Power and signal cables leave an aircraft's cabin through the roof and enter a hollow spine above it. This part encloses them on the way and keeps rain out. The spine's underside runs parallel to the roof, 47 mm above the skin's outer face. It is 80 mm wide with 6 mm corner radii, and has a 46 mm cable hole on its centreline, lined by a grommet whose lip is 49 mm across. The roof opening will be cut to suit the part and takes a rubber seal round it; below the skin there is at least 30 mm of free depth. The part carries no load but shakes with the airframe. The yearly need is 400, two for each aircraft.

A plain round tube does this: a rubber ring seals well on it, and it needs only two square saw cuts. It is 6061-T6, so it can be welded to the aluminium spine.

The grommet's lip sets the bore. At 50 mm it clears the 49 mm lip by 0.5 mm all round. A 2.5 mm wall makes the outside 55 mm. The spine's flat is 80 − 2 × 6 = 68 mm wide, so 6.5 mm is left on each side for the weld.

The length is 72 mm: 47 mm up to the spine and 25 mm below the skin's outer face. The seal therefore grips plain tube well away from both ends, and sealant can be packed round the cables inside. Tumbling takes the burrs off the ends, where cables pass.

CAD program (build123d, mm):

```python
"""Cable riser. z = 0 is its lower end, 25 mm below the outer face of the roof's skin; its upper end meets the spine."""

import math
from collections import namedtuple
from functools import cache
from build123d import *

CAGE_IN = 50
SPINE_UP = 122
Section = namedtuple("Section", "w h wall r flange sole", defaults=[0, 0])  # flange: the top and bottom of an extrusion, where they are thicker; sole: a spine's underside, where it is thicker
HEADER = Section(80, 50, 3, 5)
SPINE = Section(80, 150, 3, 6, sole=6)
RISER_D = 55
RISER_WALL = 2.5


def sin(a):
    return math.sin(math.radians(a))


def tan(a):
    return math.tan(math.radians(a))


def path(points, closed=False):
    """Lines through points (u, v), with an arc where a point has a radius as its third number."""
    spots, runs = [Vector(p[0], p[1]) for p in points], []
    for k, (p, b) in enumerate(zip(points, spots)):
        if len(p) < 3:
            runs.append([b])
            continue
        u, v = (spots[k - 1] - b).normalized(), (spots[(k + 1) % len(spots)] - b).normalized()
        half = u.get_angle(v) / 2
        runs.append([b + u * (p[2] / tan(half)), b + (u + v).normalized() * (p[2] / sin(half) - p[2]), b + v * (p[2] / tan(half))])
    edges = []
    for k, run in enumerate(runs):
        after = runs[(k + 1) % len(runs)][0]
        edges += [Edge.make_three_point_arc(*run)] if len(run) == 3 else []
        edges += [Edge.make_line(run[-1], after)] if (closed or k < len(runs) - 1) and (after - run[-1]).length > 1e-6 else []
    return Wire(edges)


def outline(points):
    return Face(path(points, True))


def turned(profile, mode=Mode.ADD):
    return revolve(Plane.XZ * outline(profile), Axis.Z, mode=mode)


def ring(bore, d, z0, z1, edge=0.0):
    """The profile of a plain ring, with chamfers."""
    a, b, c = bore / 2, d / 2, edge
    if not edge:
        return [(a, z0), (b, z0), (b, z1), (a, z1)]
    return [(a + c, z0), (b - c, z0), (b, z0 + c), (b, z1 - c), (b - c, z1), (a + c, z1), (a, z1 - c), (a, z0 + c)]


PAD_H = SPINE_UP - SPINE.h / 2 + CAGE_IN - HEADER.h / 2


@cache
def make_cable_riser():
    with BuildPart() as part:
        turned(ring(RISER_D - 2 * RISER_WALL, RISER_D, 0, PAD_H))
    return part.part


result = make_cable_riser()
```
